An octal plug has a central post that guides the socket on before the pins enter. This one stands on the air side of a 304L vacuum header. Heights run from the header's underside, outwards.

- Socket: post 7.9 mm in diameter, reaching 14.2 mm.
- Key: a separate 304L wire, 2.3 mm in diameter, parallel to the post with its axis 3.9 mm from the post's. It runs from 12.9 mm down into the header, and the post must support it.
- Header: a blind seat on the post's axis, 3 mm in diameter and 1.2 mm deep, in a flat face. It must not be pierced.
- Load: 100 N sideways, 1 mm from the tip, when a user levers the socket off.
- Room air outside; the head is baked at 150 °C.
- 600 a year.

Round 304L bar of 7.9 mm is already the socket's size, so the post is turned only at its ends. It also welds to the header and key in the same metal.

A stub 2.95 mm in diameter and 1 mm long centres the post in the header's seat. It stops 0.2 mm short of the bottom, so the wide shoulder takes the load and not the stub. At the root the levering force gives 100 N x 13.2 mm = 1,320 N·mm. With the groove cut away, that is about 32 MPa, which is low for this steel; the weld has to be proved by test.

The key lies in a groove of 2.38 mm diameter along the whole post, with 0.08 mm of play. The groove's axis is just inside the post's surface, so it cradles about half of the wire. A 1 mm radius on the nose leads the socket on.

CAD program (CadQuery, mm):

```python
"""Key post. Z runs from the tip (z = 0) towards the header, whose underside is at z = POST_L."""

import cadquery as cq

POST_D, POST_L, POST_NOSE = 7.9, 14.2, 1
KEY_Y = -3.9
KEY_GROOVE_D = 2.38
POST_STUB_D = 2.95
POST_STUB_L = 1

post = (
    cq.Workplane("XY")
    .circle(POST_D / 2)
    .extrude(POST_L)
    .faces("<Z")
    .edges()
    .fillet(POST_NOSE)
    .faces(">Z")
    .workplane()
    .circle(POST_STUB_D / 2)
    .extrude(POST_STUB_L)
)

key_groove = (
    cq.Workplane("XY")
    .center(0, KEY_Y)
    .circle(KEY_GROOVE_D / 2)
    .extrude(POST_L + POST_STUB_L)
)

result = post.cut(key_groove)
```
